Two side rails of a bed-top stand must be tied together at their front ends. Their inner faces are 332 mm apart and stand 32 mm above the mattress. A ledge along the foot of each rail reaches 14 mm inward, with its top 4 mm above the mattress. Fore and aft there are 47 mm, from the rails' front ends back to the folded prop.

The member also anchors a bed strap. Its two hooks sit 35 mm either side of the middle and each needs an 8.5 mm hole, open from above and below. Together they pull down with about 200 N when the trainer tries to rear up. The stand is wiped with disinfectant and thrown into vans. We build 2,400 stands a year, with one of these in each.

This is a straight tie with a light bending load, so a sawn length of stock tube is enough: S235, 40 x 25 x 1 mm, 332 mm long, its square ends butting on the rails for welding. It fits the 47 mm of length and, with its top level with the rails, clears the ledges by 3 mm.

Each hook pulls with 100 N at 131 mm from the nearer rail. At the holes the section modulus is about 860 mm3, so the stress is 100 x 131 / 860 = 15 MPa. The thinnest common wall therefore does, and keeps the weight down.

The two 8.5 mm holes go through both the upper and the lower wall, 70 mm apart. After welding, the tube is powder coated with the rest of the frame.

CAD program (build123d, mm):

```python
"""Front tube: x runs across the stand, z up. The origin is the tube's middle, 19.5 mm above the mattress and 20 mm behind the rails' front ends."""

from build123d import *

RAIL_IN = 166  # inner face, from the middle
FRONT_TUBE = (40, 25, 1)  # width, height, wall
FRONT_HOLE, FRONT_HOLE_Y = 8.5, 35  # for the hooks of the front bed strap
SIDES = (1, -1)  # left, right


def front_tube_holes():
    return [((side * FRONT_HOLE_Y, 0, FRONT_TUBE[1] / 2), (0, 0, -1), FRONT_HOLE, FRONT_TUBE[1]) for side in SIDES]


section = FRONT_TUBE
start = -RAIL_IN
end = RAIL_IN
holes = front_tube_holes()

width, height, wall = section
with BuildPart() as tube:
    with BuildSketch(Plane.YZ.offset(start)):
        RectangleRounded(width, height, 2 * wall)
        RectangleRounded(width - 2 * wall, height - 2 * wall, wall, mode=Mode.SUBTRACT)
    extrude(amount=end - start)
    for at, along, d, depth in holes:
        add(Solid.make_cylinder(d / 2, depth, Plane(at, z_dir=along)), mode=Mode.SUBTRACT)

result = tube.part
```
